A small servo motor drives its gear train through this pinion, at up to 36,000 rpm and 3.9 mN m at stall. Heights run from the motor's front face.

The motor shaft is 1.0 mm across with a flat 0.4 mm from its centre, and ends at 1.6 mm; a boss around it rises to 0.6 mm. The mating wheel has 43 teeth of module 0.15, a 20° pressure angle and a profile shift of −0.4. Its axis is 4.125 mm away, its teeth lie between 0.8 and 1.2 mm, and the mesh needs 0.024 mm of backlash. Another wheel turns above 1.8 mm and reaches to 0.88 mm from the shaft's axis. The train is greased. Production is 4,000 a year.

The centre distance gives 2 × 4.125 / 0.15 = 55 teeth in the pair, so the pinion has 12. Unshifted, 12 teeth at 20° would be undercut; the +0.4 shift avoids that and matches the wheel.

At stall the teeth carry 3.9 / 0.9 = 4.3 N, which is light, but they turn fast, so the steel is case-hardened 16MnCr5. Moulding from powder forms the teeth and the D-shaped hole together.

Only 0.25 mm of steel lies between the tooth roots and the hole. A press fit could split so thin a hard ring, so the hole is 0.02 mm larger than the shaft and the pinion is bonded, with the flat to drive it. It is 0.9 mm long, from 0.7 to 1.6 mm: clear of the boss, past both faces of the wheel, and 0.2 mm below the wheel above.

The model, in build123d:

```python
"""Motor pinion. It slips on, as so thin a hard hub would split on a press fit; the flat drives it.

Z = 0 is its underside, 0.7 mm above the motor's front face. The z in the mesh table counts from 1.6 mm above that face."""

import math
from collections import namedtuple
from build123d import *

Mesh = namedtuple("Mesh", "module pinion wheel angle shift addendum clearance backlash z face")
MESH = {
    1: Mesh(0.15, 12, 43, 20, 0.4, 0.95, 0.35, 0.024, -0.8, 0.4),  # this pinion and its mating wheel
    2: Mesh(0.15, 12, 44, 20, 0.4, 0.95, 0.35, 0.024, -0.3, 0.4),  # second mesh of the train, not used here
    3: Mesh(0.15, 14, 42, 25, 0.3, 0.95, 0.2, 0.02, 0.2, 0.6),  # third mesh, not used here
    4: Mesh(0.2, 12, 30, 25, 0.2, 0.95, 0.2, 0.02, 0.9, 1.25),  # fourth mesh, not used here
    5: Mesh(0.25, 11, 27, 25, 0.4, 0.9, 0.25, 0.02, 2.25, 2.45),  # last mesh, not used here
}
WHEEL_CLEARANCE, PINION_FILLET, WHEEL_FILLET = 0.2, 0.25, 0.45  # the room in the wheels' roots and the heights of the root fillets, in modules
BOND = 0.02
MOTOR_SHAFT_D = 1.0
MOTOR_PINION_L = 0.9
MOTOR_FLAT_X = 0.4


def polar(radius, degrees):
    return (radius * math.cos(math.radians(degrees)), radius * math.sin(math.radians(degrees)))


def toothed(mesh, teeth):
    """The outline of a mesh's pinion or wheel: involute flanks, full round roots, and a tooth on +X."""
    module = mesh.module
    shift, clearance, fillet_h = (mesh.shift, mesh.clearance, PINION_FILLET) if teeth == mesh.pinion else (-mesh.shift, WHEEL_CLEARANCE, WHEEL_FILLET)
    pitch_r, pressure, pitch = module * teeth / 2, math.radians(mesh.angle), 360 / teeth
    base_r, tip_r = pitch_r * math.cos(pressure), pitch_r + module * (mesh.addendum + shift)
    root_r = tip_r - module * (2 * mesh.addendum + clearance)
    foot_r = max(base_r, root_r + fillet_h * module)
    thickness = module * (math.pi / 2 + 2 * shift * math.tan(pressure)) - mesh.backlash / 2
    flank = []
    for r in (foot_r + (tip_r - foot_r) * (k / 5) ** 1.5 for k in range(6)):
        roll = math.acos(min(base_r / r, 1))
        flank.append((r, math.degrees(thickness / (2 * pitch_r) + math.tan(pressure) - pressure - math.tan(roll) + roll)))
    foot_a, tip_a = flank[0][1], flank[-1][1]
    with BuildSketch() as outline:
        with BuildLine():
            for turn in (k * pitch for k in range(teeth)):
                Spline([polar(r, turn - a) for r, a in flank])
                ThreePointArc(polar(tip_r, turn - tip_a), polar(tip_r, turn), polar(tip_r, turn + tip_a))
                Spline([polar(r, turn + a) for r, a in reversed(flank)])
                ThreePointArc(polar(foot_r, turn + foot_a), polar(root_r, turn + pitch / 2), polar(foot_r, turn + pitch - foot_a))
        make_face()
    return outline.sketch


def d_hole(diameter, flat_x):
    """The outline of a hole with a flat on +X."""
    with BuildSketch() as outline:
        Circle(diameter / 2)
        with Locations((flat_x, 0)):
            Rectangle(diameter, diameter, align=(Align.MIN, Align.CENTER), mode=Mode.SUBTRACT)
    return outline.sketch


with BuildPart() as pinion:
    extrude(toothed(MESH[1], MESH[1].pinion), MOTOR_PINION_L, dir=(0, 0, 1))
    extrude(d_hole(MOTOR_SHAFT_D + BOND, MOTOR_FLAT_X + BOND / 2), MOTOR_PINION_L, mode=Mode.SUBTRACT)

result = pinion.part
```
